A toy rover's wheel is driven by a motor cube, but the small motor shaft should not carry it. This part bears the wheel's axle and is carried by the cube. Children put it on and take it off without tools.

Datum: the cube's output face and output axis.

- Cube: 38 mm. The two opposite faces above and below the axis each have a cross socket in the middle, 19 mm behind the datum: 9.2 mm span, 2.1 mm arms, full width for the first 1.5 mm of depth.
- Axle: 13.2 mm acetal journal from 2.6 mm outward, thinning by 0.6° a side. Its 15.4 mm flange lies between 0.6 and 2.6 mm and must be kept from coming out.
- Wheel: flat inner side at 10.4 mm, turning at 180°/s.
- Load: a hand's 20 N on the wheel, 15.5 mm out.
- 40,000 a year.

The holder is a clip: a 2.6 mm plate in front of the cube with a tab above and below, each with a cross peg for one socket. The pegs are 1.4 mm long, so they stay within the socket's full width.

Each tab must spread 1.4 mm to pass. With a sharp inside corner at its root, 17.9 mm from the back edge of the peg's tip, the sum would give a strain of 1.5 x 2.6 x 1.4 / 17.9² = 1.7%, but leave out the notch, just where spreading stretches it. So a 1.3 mm fillet, half the tab's thickness, joins each tab to the plate; the 2.8 mm in front of the cube has room for it. With at least 16.6 mm left from the fillet's end, the strain is up to 1.5 x 2.6 x 1.4 / 16.6² = 2.0%, high for ABS that is flexed often; the clip needs a life test. A 35° ramp on the peg spreads the tab on the way in, and its square back holds. A gap of 0.8 mm under the tip lets a fingernail lift it.

The plate starts 2.8 mm from the cube and traps the axle's flange. A 16 mm boss makes the bearing 6.6 mm long and ends 1 mm short of the wheel. The bore has 0.2 mm of play and the journal's own taper. The wheel overhangs the bore, whose outer edge so carries up to 20 x 12.7 / 6.6 = 38 N; its wear is to be tested.

A slide forms the moulded bore, which so has no seam. The tabs are formed by two mould halves that part along the tabs' width. Their outer faces are plain, because even a 0.2 mm dimple there would be an undercut.

The part in CadQuery (millimetres):

```python
"""Wheel holder."""

from math import radians, sqrt, tan

import cadquery as cq

DRAFT = 0.6  # degrees, on the long faces along a mould's pull
PLAY = 0.2  # clearance between mouldings, and of the wheel's bearing
LEAD = 0.3  # lead-in chamfers
EDGE = 38
HALF = EDGE / 2
CROSS, CROSS_W = 9.2, 2.1
HUB_D = 13.2
BEARING_D = 16
BEARING_L = 6.6
HOLDER_OFF, HOLDER_T, TAB_W, TAB_T, TAB_CHAMFER, GUSSET, ROOT_R, ROOT_SUNK = 2.8, 2.6, 10, 2.6, 0.9, 2.2, 1.3, 0.01
TAB_PEG_L, TAB_PEG_LEAD, TAB_RAMP, NAIL_H, NAIL_L = 1.4, 0.6, 35, 0.8, 1.2
SLOPE = tan(radians(DRAFT))


def cross(span, width, z):
    """The outline of a cross at height z."""
    s, w = span / 2, width / 2
    points = [(s, -w), (s, w), (w, w), (w, s), (-w, s), (-w, w), (-s, w), (-s, -w), (-w, -w), (-w, -s), (w, -s), (w, -w)]
    return cq.Wire.makePolygon([cq.Vector(x, y, z) for x, y in points], close=True)


def cross_peg(length, span, width, lead=LEAD):
    """A cross that stands on z = 0, with a lead-in at its tip."""
    sections = ((0, 0), (length - lead, (length - lead) * SLOPE), (length, lead))
    return cq.Solid.makeLoft([cross(span - 2 * less, width - 2 * less, z) for z, less in sections], True)


def crowned(length, thickness):
    """The section of a wall that is drafted both ways from its middle."""
    thin = thickness / 2 - length / 2 * SLOPE
    return [(0, thickness / 2), (-length / 2, thin), (-length / 2, -thin), (0, -thickness / 2), (length / 2, -thin), (length / 2, thin)]


def holder_tab():
    """A tab that lies on z = 0, with its peg at the origin and its root toward +y."""
    reach = HALF + HOLDER_OFF + HOLDER_T / 2
    tab = (
        cq.Workplane("XY")
        .moveTo(-TAB_W / 2, 0)
        .threePointArc((0, -TAB_W / 2), (TAB_W / 2, 0))
        .lineTo(TAB_W / 2, reach)
        .lineTo(-TAB_W / 2, reach)
        .close()
        .extrude(TAB_T)
        .faces(">Z")
        .edges("not >Y")
        .chamfer(TAB_CHAMFER)
    )
    crown = cq.Workplane("XZ", origin=(0, 0, TAB_T / 2)).polyline(crowned(TAB_W, TAB_T)).close().extrude(reach, both=True)
    peg = cross_peg(TAB_PEG_L + LEAD, CROSS - PLAY, CROSS_W - PLAY, TAB_PEG_LEAD)
    tab = tab.intersect(crown).union(peg.moved(cq.Location((0, 0, LEAD), (0, 1, 0), 180)))

    # a nail lifts the tab by the gap under its tip; from there a ramp, which spreads the tabs, runs down the peg, whose square back holds
    tip, depth = -TAB_W / 2, TAB_PEG_L + LEAD
    run = (NAIL_H + depth) / tan(radians(TAB_RAMP))
    ramp = (
        cq.Workplane("YZ")
        .polyline([(tip, NAIL_H), (tip, -depth), (tip + NAIL_L + run, -depth), (tip + NAIL_L, NAIL_H)])
        .close()
        .val()
    )
    stations = (-TAB_W / 2, 0, TAB_W / 2)
    tab = tab.cut(cq.Solid.makeLoft([ramp.moved(cq.Location((x, 0, abs(x) * 2 * SLOPE))) for x in stations], True))

    # a fillet joins the root to the plate, with the draft of both; it is sunk a hair into them, so that the solids join cleanly
    side = ROOT_R + LEAD
    blend = (
        cq.Workplane("YZ", origin=(0, HALF + HOLDER_OFF - ROOT_R + ROOT_SUNK, ROOT_SUNK - ROOT_R))
        .moveTo(ROOT_R, 0)
        .lineTo(side, 0)
        .lineTo(side, side)
        .lineTo(0, side)
        .lineTo(0, ROOT_R)
        .threePointArc((ROOT_R / sqrt(2), ROOT_R / sqrt(2)), (ROOT_R, 0))
        .close()
        .val()
    )
    return tab.union(cq.Solid.makeLoft([blend.moved(cq.Location((x, abs(x) * SLOPE, abs(x) * SLOPE))) for x in stations], True))


def make_holder():
    """A clip round the cube, whose centre is its origin. Its boss is the wheel's plain bearing."""
    top, mid = HALF + TAB_T - (TAB_W / 2 - TAB_CHAMFER) * SLOPE, HALF + HOLDER_OFF + HOLDER_T / 2
    corner = [(HALF, HALF - HALF * SLOPE), (TAB_W / 2 + GUSSET, HALF), (TAB_W / 2 - TAB_CHAMFER, top)]
    upper = corner + [(0, HALF + TAB_T)] + [(-x, z) for x, z in reversed(corner)]
    outline = upper + [(-x, -z) for x, z in upper]
    holder = (
        cq.Workplane("XZ", origin=(0, mid, 0))
        .polyline(outline)
        .close()
        .extrude(HOLDER_T / 2, both=True)
        .intersect(cq.Workplane("XY", origin=(0, mid, 0)).polyline(crowned(EDGE, HOLDER_T)).close().extrude(EDGE, both=True))
    )

    # the bearing, whose bore has the journal's draft
    face, out = cq.Vector(0, HALF + HOLDER_OFF, 0), cq.Vector(0, 1, 0)
    bore_r = (HUB_D + PLAY) / 2
    holder = (
        holder.union(cq.Solid.makeCylinder(BEARING_D / 2, BEARING_L, face, out))
        .cut(cq.Solid.makeCone(bore_r, bore_r - BEARING_L * SLOPE, BEARING_L, face, out))
        .cut(cq.Solid.makeCone(bore_r + LEAD, bore_r, LEAD, face, out))
    )

    tab = holder_tab().translate((0, 0, HALF))
    return holder.union(tab).union(tab.rotate((0, 0, 0), (0, 1, 0), 180))


result = make_holder()
```
